Visible front cover of an outdoor car charger. It hides the bolts of a sealed housing and comes off for service. X from the centreline, Y from the bottom edge, Z back from the front, in mm.

- Covers an oval 305 high and 201 wide, back to a joint at Z 65 up to Y 50, rising straight to Z 36.5 at Y 260.
- Housing face at Z 2.8. Three areas stand through the cover: a socket surround (radius 55 about Y 197, 45° flanks below, flat at Y 254.5), a pad 100 × 51 at Y 92.5, a light 40 × 8 at Y 268.
- Below Y 19.5 and behind Z 27 the housing itself shows.
- Fixing: slots 2.6 × 14 in a 2.2 thick flange at the joint, outer edges at X ±80.2, ±92.2, ±81.2 for Y 60, 150, 238.
- Removable by prying; no loose fasteners.
- 20 J impact, sun, −25 to +50 °C.
- 20,000 a year, silver.

The cover must take knocks, look good and clip on and off. I mould it in polycarbonate for impact and paint it silver. The skin is 2.5 mm, which leaves 0.3 to the housing face.

The sides lean by 0.06, about 3.4°, so the deep shell leaves its mould. The front edge rounds over 22 × 19 mm. Openings clear the surround and pad by 0.5 and the light by 0.6, enough for paint and moulding spread.

Six hooks, 10 wide and 2.2 thick at the tip, enter the slots. Each overlaps the slot's edge by 0.8 and is free over 21 mm in front of the joint. Flexing by 0.8 strains the root by about 0.7%, which PC stands repeatedly. The notch has a 45° ramp, so a pull frees the hook without a tool inside. A web ties the front of each hook to the side wall. The notches face sideways, so the mould needs slides there. A 12 mm slot at the top takes a prying blade.

The part in CadQuery (millimetres):

```python
"""Fascia."""

import math
import cadquery as cq

HALF_W = 100.5
HALF_H = 152.5
QUARTER = [(0, HALF_H), (22, 152), (42, 148), (60, 138), (74.5, 122.5), (85.5, 100.5), (93.5, 73), (98.5, 38), (HALF_W, 0)]
RIM = QUARTER + [(x, -y) for x, y in QUARTER[-2::-1]]  # top to bottom
SEAM_LOW, SEAM_HIGH = (50, 65), (260, 36.5)  # (Y, Z) where the slanting seam turns upright
SLANT = (SEAM_LOW[1] - SEAM_HIGH[1]) / (SEAM_HIGH[0] - SEAM_LOW[0])
DRAFT = 0.6
PLAY = 0.2
SKIN, LEAN, FULL_AT, CENTRE = 2.5, 0.06, 53, 153.5  # its sides lean in from their full size at depth FULL_AT
EDGE_W, EDGE_D = 22, 19
HOOKS = [(81, 60), (93, 150), (82, 238)]  # outer face and height, on each side
HOOK_W, HOOK_T, HOOK_L, HOOK_FREE, BARB, RAMP = 10, 2.2, 7, 21, 0.8, 1  # a ramp of 45 degrees lets go at about 16 N a hook
PRY_W = 12
PRY_D = 1.5
FLANGE_FRONT = 0.1
FLANGE_BACK = 2.3
CHIN_TOP = 19.5
CHIN_FRONT = 27
CHIN_R = 12
SOCKET_Y = 197
DROP_R = 55
DROP_TOP = 57.5
DROP_TIP = 19
PAD_Y, PAD = 92.5, (100, 51, 9)
LIGHT_Y, LIGHT = 268, (40, 8)
APRON = 70.6


def seam(y):
    """Depth of the fascia's edge at height y."""
    return SEAM_LOW[1] - SLANT * (min(max(y, SEAM_LOW[0]), SEAM_HIGH[0]) - SEAM_LOW[0])


def across(*profile):
    """A (Y, Z) profile, drawn out right across the charger."""
    return cq.Workplane("YZ", origin=(-160, 0, 0)).polyline(profile).close().extrude(320)


def behind(offset):
    """All that lies more than offset behind the seam."""
    return across(*[(y, seam(y) + offset) for y in (-60, SEAM_LOW[0], SEAM_HIGH[0], 360)], (360, 200), (-60, 200))


def loop(half):
    """A smooth closed curve through the points of its right half."""
    points = half + [cq.Vector(-p.x, p.y, p.z) for p in half[-2:0:-1]]
    edge = cq.Edge.makeSpline(points, periodic=True, parameters=list(range(len(points) + 1)))
    return cq.Wire.assembleEdges([edge])


def oval(inset, z):
    """The front outline at depth z, inset from the fascia's leaning side."""
    inset += LEAN * (FULL_AT - z)
    return loop([cq.Vector(x * (1 - inset / HALF_W), CENTRE + y * (1 - inset / HALF_H), z) for x, y in RIM])


def side(inset):
    """The fascia's leaning side, which the housing's rim and chin continue."""
    return cq.Workplane(obj=cq.Solid.makeLoft([oval(inset, EDGE_D), oval(inset, APRON + 5)]))


def dome(wall):
    """The fascia's body, less a wall."""
    turns = [k * math.pi / 14 for k in range(8)]
    edge = [oval(EDGE_W - (EDGE_W - wall) * math.sin(a), EDGE_D - (EDGE_D - wall) * math.cos(a)) for a in turns]
    return cq.Workplane(obj=cq.Solid.makeLoft(edge)).union(side(wall))


def chin(grow):
    """The strip at the bottom, where the housing takes the fascia's place."""
    front, top = CHIN_FRONT - grow, CHIN_TOP + grow
    return (
        across((-60, front), (top - 0.5, front), (top + 0.5, 80), (-60, 80))
        .edges(cq.selectors.NearestToPointSelector((0, CHIN_TOP, CHIN_FRONT)))
        .fillet(CHIN_R + grow)
    )


def teardrop(grow):
    """The surround of the socket: a circle with flanks at 45 degrees, flat on top."""
    corner = (DROP_R + grow) * math.sqrt(2)
    top = DROP_TOP + grow
    return (
        cq.Workplane("XY", origin=(0, SOCKET_Y, -1))
        .polyline([(0, -corner), (corner, 0), (corner - top, top), (top - corner, top), (-corner, 0)])
        .close()
        .extrude(SKIN + 2)
        .edges("|Z and <Y")
        .fillet(DROP_TIP + grow)
        .edges("|Z and (<X or >X)")
        .fillet(DROP_R + grow)
        .edges("|Z and >Y")
        .fillet(10 + grow)
    )


def pad(grow):
    """The pad that a fob is held to."""
    return (
        cq.Workplane("XY", origin=(0, PAD_Y, -1))
        .rect(PAD[0] + 2 * grow, PAD[1] + 2 * grow)
        .extrude(SKIN + 2)
        .edges("|Z")
        .fillet(PAD[2] + grow)
    )


def hook_plane(x, y):
    """Across a hook, from its outer face at the seam, square to the seam."""
    return cq.Plane(origin=(x, y, seam(y)), xDir=(1, 0, 0), normal=(0, -1, SLANT))


def drafted(x, y, width, height, top):
    """A post from the front up to depth top, where it has its nominal size."""
    grow = 2 * top * math.tan(math.radians(DRAFT))
    return (
        cq.Workplane("XY", origin=(x, y, 0))
        .rect(width + grow, height + grow)
        .workplane(offset=top)
        .rect(width, height)
        .loft()
    )


def hook(x, y):
    """A hook, with the web that ties it to the side wall."""
    # notch for the housing's flange, ramped so that a pull frees it, and lead-in
    deep, heel = BARB + PLAY, FLANGE_BACK - PLAY
    notch = [(-deep, FLANGE_FRONT), (1, FLANGE_FRONT), (1, heel + RAMP * (deep + 1)), (-deep, heel)]
    lead_in = [(0.5, HOOK_L - 4.5), (0.5, HOOK_L + 1), (-1.5, HOOK_L + 1)]
    body = drafted(x - HOOK_T / 2, y, HOOK_T, HOOK_W, HOOK_L + seam(y))
    for profile in (notch, lead_in):
        body = body.cut(
            cq.Workplane(hook_plane(x, y)).workplane(offset=-HOOK_W).polyline(profile).close().extrude(2 * HOOK_W)
        )
    # web to the side wall
    return body.union(drafted(x + 9, y, 20, 1.2, seam(y) - HOOK_FREE))


fascia = dome(0).cut(behind(0)).cut(dome(SKIN)).cut(chin(PLAY))

within = dome(SKIN / 2)
for x, y in HOOKS:
    trimmed = hook(x, y).intersect(within)
    fascia = fascia.union(trimmed).union(trimmed.mirror("YZ"))

light = (
    cq.Workplane("XY", origin=(0, LIGHT_Y, -1))
    .slot2D(LIGHT[0] + 6 * PLAY, LIGHT[1] + 6 * PLAY)
    .extrude(SKIN + 2)
)
pry = cq.Workplane("XY", origin=(0, 2 * HALF_H, SEAM_HIGH[1])).box(PRY_W, 16, 2 * PRY_D)
fascia = fascia.cut(teardrop(2.5 * PLAY)).cut(pad(2.5 * PLAY)).cut(light).cut(pry)

result = fascia
```
